- Rear half of the top of a robot's housing. It must come off while the arm stays on its pedestal, so that motors can be lifted out.
- Datum: the turning axis; x right, y to the rear.
- It rests on two walls with outer faces at x -153 and 189. Their M5 threads lie 5 mm inside those faces, at y 15 and 85.
- Its top is level with the rear plate's edge, 10 mm above the walls. That plate's inner face is at y 115; the front half ends at y -0.1. Directly behind the plate, from x -184 to 146, a junction box stands 27 mm above the deck.
- A pedestal of 152 mm diameter turns in it. A collar of 182 mm diameter, sunk 3 mm, narrows the gap; its M3 screws lie on a 169 mm circle at 30°, 90° and 150°. Above the collar the pedestal is clear for 26 mm, or for 46 mm with the robot's lift run up by 20 mm.
- Two guard outriggers, 25 mm wide, take M6 screws at y 107.5, x -135, -101, 137 and 171. Each post may be pushed with 55 N, 623 mm above the deck.
- M8 lifting eyes: x -118 and 154, y 103.
- 120 a year.

To come off round a standing pedestal, the deck has to end at the turning axis. This half starts 0.1 mm behind it and has half of a 158 mm hole, which clears the pedestal by 3 mm. A recess of 182.5 mm, 3 mm deep, locates the collar that closes most of that gap.

The junction box stands in the way when this half is drawn back. With the outriggers off, it has to be raised 37 mm to pass over the box. The collar is a closed ring and stays on the pedestal. To leave its 3 mm recess as well, it has to be slid up 40 mm, and at the lift's middle height it has only 26 mm. So the lift is run up 20 mm first: that gives the collar 46 mm, and this half comes out level under it.

The part is laser-cut from 10 mm S235, then drilled and tapped in a jig. The seats for collar and screws are milled.

The wall screws stand only 5 mm from the edge. A round 9.5 mm counterbore would leave a 0.25 mm sliver there, so each seat is a slot that runs out through the side.

A pushed post gives 55 N x 623 mm = 34 N m. On a foot 25 mm wide, that pulls on two M6 screws with 34 N m / 12.5 mm / 2 = 1.4 kN each. The full plate thickness is threaded for them. The M8 holes for lifting lie between these screws, under the outriggers.

The part in FreeCAD (millimetres):

```python
"""Rear deck."""

import math
import FreeCAD as App
import Part
from FreeCAD import Vector


def polar(radius, angle, centre=(0, 0)):
    return (centre[0] + radius * math.cos(math.radians(angle)), centre[1] + radius * math.sin(math.radians(angle)))


def ring(diameter, count, start=0, centre=(0, 0)):
    return [polar(diameter / 2, start + 360 * k / count, centre) for k in range(count)]


def grid(firsts, seconds):
    return [(a, b) for a in firsts for b in seconds]


def both(half, middle=0):
    return (middle - half, middle + half)


CLEARANCE = {3: 3.4, 4: 4.5, 5: 5.5, 6: 6.6, 8: 9}
COUNTERBORE = {3: 6.5, 4: 8, 5: 9.5, 6: 11}
SUNK_IN = {3: 4, 4: 4.5, 5: 5.5, 6: 6.5}
HOUSING_X = 18
CORE_W = 342
CORE_LEFT, CORE_RIGHT = both(CORE_W / 2, HOUSING_X)
FRONT_Y, REAR_Y, END_T = -213, 120, 5
MID_Y, INNER_D = (FRONT_Y + REAR_Y) / 2, REAR_Y - FRONT_Y - 2 * END_T
WALL_T = 10
DECK_T = 10
DECK_SCREW_YS, DECK_SEAT = (-170, -90, -15, 15, 85), SUNK_IN[5]
DECK_ENDS, DECK_SEAM = both(INNER_D / 2 - 0.5, MID_Y), 0.2  # the deck parts through the turntable's axis
DECK_SCREWS = grid(both((CORE_W - WALL_T) / 2, HOUSING_X), DECK_SCREW_YS)
COLLAR_D = 182
COLLAR_SUNK = 3
COLLAR_SCREWS = ring(169, 6, 30)
PEDESTAL_R = 76
OUTRIGGER_D = 25
OUTRIGGER_YS = (FRONT_Y + OUTRIGGER_D / 2, REAR_Y - OUTRIGGER_D / 2)
OUTRIGGER_HOLES = (18, 52)  # in from the deck's edge
EYE_BOLT_HOLES = grid(both(CORE_W / 2 - 35, HOUSING_X), (FRONT_Y + 17, REAR_Y - 17))  # M8, to lift the housing by; the outriggers cover them
OUTRIGGER_SCREWS = grid([x for a in OUTRIGGER_HOLES for x in (CORE_LEFT + a, CORE_RIGHT - a)], OUTRIGGER_YS)


def drill(points, d, depth):
    """Cylinders down from the deck's top."""
    return [Part.makeCylinder(d / 2, depth, Vector(x, y, DECK_T - depth)) for x, y in points]


def seat(x, y, width, depth):
    """A screw head's seat, open to the deck's side."""
    r = width / 2
    out = x + math.copysign(WALL_T, x)
    arc = Part.Arc(Vector(x, y + r, DECK_T), Vector(x - math.copysign(r, x), y, DECK_T), Vector(x, y - r, DECK_T))
    sides = Part.makePolygon([
        Vector(x, y - r, DECK_T),
        Vector(out, y - r, DECK_T),
        Vector(out, y + r, DECK_T),
        Vector(x, y + r, DECK_T),
    ])
    return Part.Face(Part.Wire([arc.toShape()] + sides.Edges)).extrude(Vector(0, 0, -depth))


ys = (DECK_SEAM / 2, DECK_ENDS[1])

deck = Part.makeBox(CORE_RIGHT - CORE_LEFT, ys[1] - ys[0], DECK_T, Vector(CORE_LEFT, ys[0], 0))
deck = deck.cut(drill([(0, 0)], 2 * PEDESTAL_R + 6, DECK_T))
deck = deck.cut(drill([(0, 0)], COLLAR_D + 0.5, COLLAR_SUNK))
deck = deck.cut(drill(DECK_SCREWS, CLEARANCE[5], DECK_T))
deck = deck.cut([seat(x, y, COUNTERBORE[5], DECK_SEAT) for x, y in DECK_SCREWS])
deck = deck.cut(drill(COLLAR_SCREWS, 3, DECK_T))
deck = deck.cut(drill(OUTRIGGER_SCREWS, 6, DECK_T))
deck = deck.cut(drill(EYE_BOLT_HOLES, 8, DECK_T))

result = deck.removeSplitter()
Part.show(result)
```
